The last stage of a vacuum pump pushes gas downward between a spinning smooth skirt and this fixed part, against up to 100 Pa. It sits in a housing with a 180 mm bore; round the bore's mouth, the flat floor of a 220 mm recess, 22.5 mm deep, has six M5 threads on a 192 mm circle. The skirt is 160 mm across and runs from 52 mm below that floor to 16 mm above it, where blades 218 mm across pass overhead. Seen from above it turns anticlockwise at 33,000 rpm; it grows up to 0.33 mm on the radius and can wander 0.15 mm. Gas carries chlorine, walls reach 70 °C, and 300 are made a year.

Gas leaks back through the running gap, so I keep it small: a 161.4 mm bore gives 0.7 mm, of which 0.22 remains after growth and wander. Six left-hand channels lead downward as the skirt drags the gas anticlockwise. Each is 13 mm wide along the axis and 4 mm deep. With a lead of 96 mm they repeat every 16 mm, leaving 3 mm lands, and slope at atan(96/507) = 10.7°.

The body is turned from 6061 and the channels are chased one start at a time, so they run out at both ends. Conical mouths there, 5 mm deep radially, let gas in and out. It is nickel-plated against chlorine. The outside is 179.92 mm to locate in the housing, which leaves 5.3 mm behind the channels; above the flange it is 178 mm, which leaves 4.3 mm. A flange 204 mm across and 6 mm thick takes the screws. The top stops at 14.5 mm, 1.5 mm under the blades.

The part in build123d (millimetres):

```python
"""Drag stator. Six left-hand channels lead the gas down as the skirt drags it round."""

from collections import namedtuple
from math import cos, radians, sin
from build123d import *

CLEAR = {3: 3.4, 4: 4.5, 5: 5.5, 6: 6.6, 8: 9}
EDGE = 0.5
DOWN = (Align.CENTER, Align.CENTER, Align.MAX)


def polar(r, angle, *z):
    return (r * cos(radians(angle)), r * sin(radians(angle)), *z)


def circle(r, count, start=0):
    return [polar(r, start + 360 * k / count) for k in range(count)]


def ring(inner, outer, height):
    return [(inner, 0), (outer, 0), (outer, height), (inner, height)]


def lifted(points, z):
    return [(r, h + z) for r, h in points]


Z_CASING = 216
Z_ROTOR_TOP = 363
ROW_GAP = 1.5
Row = namedtuple("Row", "root height angle thick count")
ROWS = [Row(32, 20, 40, 1.2, 14),
        Row(50, 12, 36, 1.2, 20), Row(59, 8, 30, 1, 24), Row(64, 8, 28, 1, 28), Row(75, 5, 22, 1, 36), *[Row(80, 5, 20, 1, 42)] * 3]
UPPER, MIDDLE, LOWER = Row(50, 9, 35, 1.2, 38), Row(64, 6, 27, 1, 44), Row(80, 4, 20, 0.8, 50)
DISCS = [UPPER] * 2 + [MIDDLE] * 2 + [LOWER] * 3
Z_ROWS = [Z_ROTOR_TOP - sum(r.height for r in ROWS[:k + 1] + DISCS[:k]) - 2 * k * ROW_GAP for k in range(len(ROWS))]
DRAG_BORE, DRAG_R, DRAG_FLANGE, DRAG_T, DRAG_FOOT, DRAG_TOP = LOWER.root + 0.7, 90, 102, 6, -52, Z_ROWS[-1] - ROW_GAP - Z_CASING
STARTS, LEAD, CHANNEL_W, CHANNEL_H = 6, 96, 13, 4
CHANNEL_START = DRAG_FOOT - LEAD / STARTS
DRAG_STATOR = [(DRAG_BORE, DRAG_FOOT + 2), (DRAG_BORE + 5, DRAG_FOOT), (DRAG_R - 0.04, DRAG_FOOT), (DRAG_R - 0.04, 0), (DRAG_FLANGE, 0), (DRAG_FLANGE, DRAG_T),
               (DRAG_R - 1, DRAG_T), (DRAG_R - 1, DRAG_TOP), (DRAG_BORE + 5, DRAG_TOP), (DRAG_BORE, DRAG_TOP - 5)]
DRAG_SCREWS = circle(96, 6)


def half_section(points, edge=EDGE):
    """A turned section, counter-clockwise in (r, z), with its square outer corners broken."""
    corners = [b for a, b, c in zip(points[-1:] + points, points, points[1:] + points[:1])
               if b[0] > 0 and (Vector(b) - Vector(a)).normalized().cross((Vector(c) - Vector(b)).normalized()).Z > 0.999]
    with BuildSketch(mode=Mode.PRIVATE) as sketch:
        Polygon(*points, align=None)
        if edge:
            chamfer([v for v in sketch.vertices() if any((Vector(v) - Vector(c)).length < 1e-4 for c in corners)], edge)
    return sketch.face()


def turned(points, edge=EDGE, mode=Mode.ADD):
    revolve(Plane.XZ * half_section(points, edge), Axis.Z, mode=mode)


def at(points, z=0, turn=Rot()):
    return [Pos(x, y, z) * turn for x, y in points]


def drilled(places, d, depth):
    with Locations(*places):
        Cylinder(d / 2, depth, align=DOWN, mode=Mode.SUBTRACT)


with BuildPart() as channel:
    with BuildLine():
        Helix(LEAD, DRAG_TOP + 3 - CHANNEL_START, DRAG_BORE, center=(0, 0, CHANNEL_START), lefthand=True)
    with BuildSketch(Plane.XZ):
        Polygon(*lifted(ring(DRAG_BORE - 1, DRAG_BORE + CHANNEL_H, CHANNEL_W), CHANNEL_START), align=None)
    sweep(is_frenet=True)
with BuildPart() as part:
    turned(DRAG_STATOR)
    drilled(at(DRAG_SCREWS, DRAG_T), CLEAR[5], DRAG_T)
    for k in range(STARTS):
        add(channel.part, rotation=(0, 0, 360 * k / STARTS), mode=Mode.SUBTRACT)

result = part.part
```
